A toy robot that rears and lies down again needs a support under its tail, in the shape of a ski. Datum: wheel axis on the middle plane, y to the tail, z up.

It clicks onto an oval plug, 19.0 wide, 6.8 high and 8.0 long, which starts at the body's end face at y 16.0. Under the plug is a sprung barb, 3.4 wide and 0.55 high, from 3.5 to 5.8 behind that face. The body's underside is at z −12.2.

When the robot lies down, its front rests 54 ahead of the axis and 36.4 below it. The axis should then be 25 to 28 above the floor, and the support should reach at least 50 behind the axis so that the robot doesn't tip over backwards. It slides on smooth floors with about 0.3 N, and gets nudges of 5 N at either end. 50,000 are needed a year.

The floor sets the slope. From the front support to a tail 56 behind the axis and about 16 below it, the floor line rises 10.5 degrees. The blade rises 10 degrees, so it lies almost flat, and the axis comes 26 above the floor.

The blade is 10.6 × 1.6. Draft and rounded edges bring its section modulus down from 4.5 to 4.0 mm³. Its upturned front stands 29 mm free of the boot, so 5 N gives 145/4.0 = 36 MPa. That is under ABS's yield of about 40, and the closest margin in the part. The tail is free for only 18 mm. The boot's toe, hollowed from below, keeps a section modulus of about 9 mm³, so the same 5 N, 38 mm away, gives 190/9 = 21 MPa there.

A boot joins blade and socket. Pockets from both sides leave a 1.6 web in it, and two cores from below hollow the heel and the toe. A solid toe would be up to 3.7 thick, over twice the web, and would sink. Its core is 6.8 wide, runs from y 20.0 to 27.4 and up to z −20.2, and leaves sides of 1.6 and a roof of 1.4 in front and 2.2 at the rear. The pockets reach forward to y 26.2, which leaves a wall of 1.9 behind the socket; if they ended at y 27.6, it would be 3.3 and sink too.

The socket has about 0.1 of play round the plug, walls near 1.4 and a flared mouth. A slot right across its floor catches the barb. Since it opens to both sides, the two mould halves, parted along the ski's middle, form it without another core.

CAD program (CadQuery, mm):

```python
"""Ski."""

import math
import cadquery as cq

DRAFT = 0.6
SLOPE = math.tan(math.radians(DRAFT))
WALL = 1.4
REAR = 15.5
PAD = 0.5
PLUG_W = 19.0
PLUG_H = 6.8
PLUG_L = 8.0
BARB_AT = 3.5
BARB_L = 2.3
SOCKET_W, SOCKET_H, SOCKET_PLAY = 22.1, 9.8, 0.1
SKI_MOUTH = REAR + PAD
SOLE_Z = -36.4
WEB = 1.6
BLADE_W, BLADE_T = 10.6, 1.6
BLADE = [(-12.4, -22.9, 0), (-6.6, -26.4, 9.0), (56.0, -15.4, 0)]
BLADE_TIP = 9.0
BOOT_W = 10.0
BOOT = [(17.2, -22.4, 0), (37.4, -19.0, 0), (37.8, 4.4, 2.5), (25.2, 4.4, 0), (25.2, -4.0, 0), (27.6, -6.0, 2.0), (27.4, -18.0, 1.5), (18.8, -18.9, 2.5)]
BOOT_POCKET = [(29.2, -13.0, 1.0), (35.8, -13.0, 1.0), (36.0, 2.7, 1.4), (26.2, 2.7, 0.8), (26.2, -3.2, 1.0), (29.3, -5.0, 1.0)]
TOE_FRONT, TOE_REAR, TOE_ROOF = 20.0, 27.4, -20.2  # of the core in the boot's toe
HEEL_W, HEEL = 10.4, [(29.0, -20.4, 0), (38.2, -18.9, 0), (38.0, -14.8, 1.0), (29.0, -15.6, 1.0)]
SKI_SOCKET_L = 9.8


def outline(corners):
    """A closed outline through corners (u, v, radius)."""
    points = [cq.Vector(c[0], c[1], 0) for c in corners]
    face = cq.Face.makeFromWires(cq.Wire.makePolygon(points, close=True))
    for u, v, *radius in corners:
        if radius and radius[0]:
            corner = min(face.Vertices(), key=lambda p: math.hypot(p.X - u, p.Y - v))
            face = face.fillet2D(radius[0], [corner])
    return face.outerWire()


def drafted(wire, plane, depth, draft=DRAFT):
    """A flat outline set on the plane and extruded by depth, narrowing with the draft."""
    end = wire.offset2D(-abs(depth) * math.tan(math.radians(draft)), "intersection")[0]
    solid = cq.Solid.makeLoft([wire, end.moved(cq.Location((0, 0, depth)))], True)
    return cq.Workplane(obj=solid.moved(cq.Location(plane)))


def side(x=0):
    """The plane of the side outlines at x."""
    return cq.Plane.named("YZ", (x, 0, 0))


def slab(corners, width, edge=0.0, draft=DRAFT):
    """A side outline, drafted to both sides of the middle plane, with rounded edges."""
    part = drafted(outline(corners), side(), width / 2, draft)
    if edge:
        part = part.faces(">X").edges().fillet(edge)
    return part.mirror("YZ", union=True)


def across(y):
    """The plane square to the robot's length at y; it looks forward."""
    return cq.Plane.named("XZ", (0, y, 0))


def ski_hollows():
    """The ski's core-outs: the socket from the front, and the heel's and the toe's from below."""
    heel = (
        cq.Workplane("XY", origin=(0, (HEEL[0][0] + HEEL[1][0]) / 2 - 1, HEEL[0][1] - 1.5))
        .placeSketch(cq.Sketch().rect(BOOT_W - 3.2, 7.2).vertices().fillet(1))
        .extrude(BOOT_POCKET[0][1] - WALL - HEEL[0][1] + 1.5, taper=1)
    )
    toe = (
        cq.Workplane("XY", origin=(0, (TOE_FRONT + TOE_REAR) / 2, BOOT[0][1] - 0.6))
        .placeSketch(cq.Sketch().rect(BOOT_W - 3.2, TOE_REAR - TOE_FRONT).vertices().fillet(1))
        .extrude(TOE_ROOF - BOOT[0][1] + 0.6, taper=1)
    )
    bore = cq.Workplane().slot2D(PLUG_W + 2 * SOCKET_PLAY + 0.05, PLUG_H + 2 * SOCKET_PLAY + 0.05).val()
    mouth = cq.Workplane().slot2D(PLUG_W + 0.9, PLUG_H + 0.9).val()
    socket = drafted(bore, across(SKI_MOUTH), -PLUG_L - 0.3).union(
        drafted(mouth, across(SKI_MOUTH), -0.8, 25)
    )
    return socket, heel, toe


# Blade with its upturned tip
front, bend, rear = (cq.Vector(b[0], b[1], 0) for b in BLADE)
up_front = cq.Vector(0, 0, 1).cross((bend - front).normalized())
up_rear = cq.Vector(0, 0, 1).cross((rear - bend).normalized())
up_bend = (up_front + up_rear) * (1 / (1 + up_front.dot(up_rear)))
strip = []
for point, up, radius in [
    (front, up_front * -1, 0),
    (bend, up_bend * -1, BLADE[1][2] + BLADE_T / 2),
    (rear, up_rear * -1, 0),
    (rear, up_rear, 0),
    (bend, up_bend, BLADE[1][2] - BLADE_T / 2),
    (front, up_front, 0),
]:
    corner = point + up * (BLADE_T / 2)
    strip.append((corner.x, corner.y, radius))

tip, tail, half = BLADE[0][0] + 0.5, BLADE[-1][0] - 0.3, BLADE_W / 2 - 0.02
sole = (
    cq.Workplane("XY")
    .add(outline([(0, tip), (half * 0.5, tip + 0.1, 2.5), (half, tip + BLADE_TIP * 0.55, 9), (half, tail, 2.5), (0, tail + 0.05)]))
    .toPending()
    .extrude(SOLE_Z)
)
ski = drafted(outline(strip), side(), BLADE_W / 2).intersect(sole)
ski = (
    ski.edges()
    .filter(lambda e: e.Center().x > half - 0.05 and e.BoundingBox().ylen > 20)
    .fillet(0.5)
    .mirror("YZ", union=True)
)

# Boot and heel binding
ski = ski.union(slab(BOOT, BOOT_W, 0.9)).union(slab(HEEL, HEEL_W, 0.5))
pocket = drafted(outline(BOOT_POCKET), side(BOOT_W / 2), (WEB - BOOT_W) / 2, 1)
ski = ski.cut(pocket).cut(pocket.mirror("YZ"))

# Socket for the rear plug; a slot across its floor catches the barb
block = cq.Workplane().moveTo(SKI_MOUTH, -SOCKET_H / 2).rect(SKI_SOCKET_L, SOCKET_H, centered=False).val()
socket = (
    drafted(block, side(), SOCKET_W / 2)
    .faces(">X")
    .edges(">Y or <Y or >Z or <Z")
    .filter(lambda e: e.BoundingBox().ylen > SKI_SOCKET_L / 2)
    .fillet(SOCKET_H / 2 - 0.2)
    .mirror("YZ", union=True)
)
ski = ski.union(socket)
for hollow in ski_hollows():
    ski = ski.cut(hollow)

grow = SLOPE * SOCKET_W / 2
catch = (
    cq.Workplane()
    .moveTo(SKI_MOUTH + BARB_AT + 0.05 - grow, 0.4 - PLUG_H / 2 - 2.6)
    .rect(BARB_L + 0.2 + 2 * grow, 2.6, centered=False)
    .val()
)
ski = ski.cut(drafted(catch, side(SOCKET_W / 2), -SOCKET_W / 2).mirror("YZ", union=True))

result = ski
```
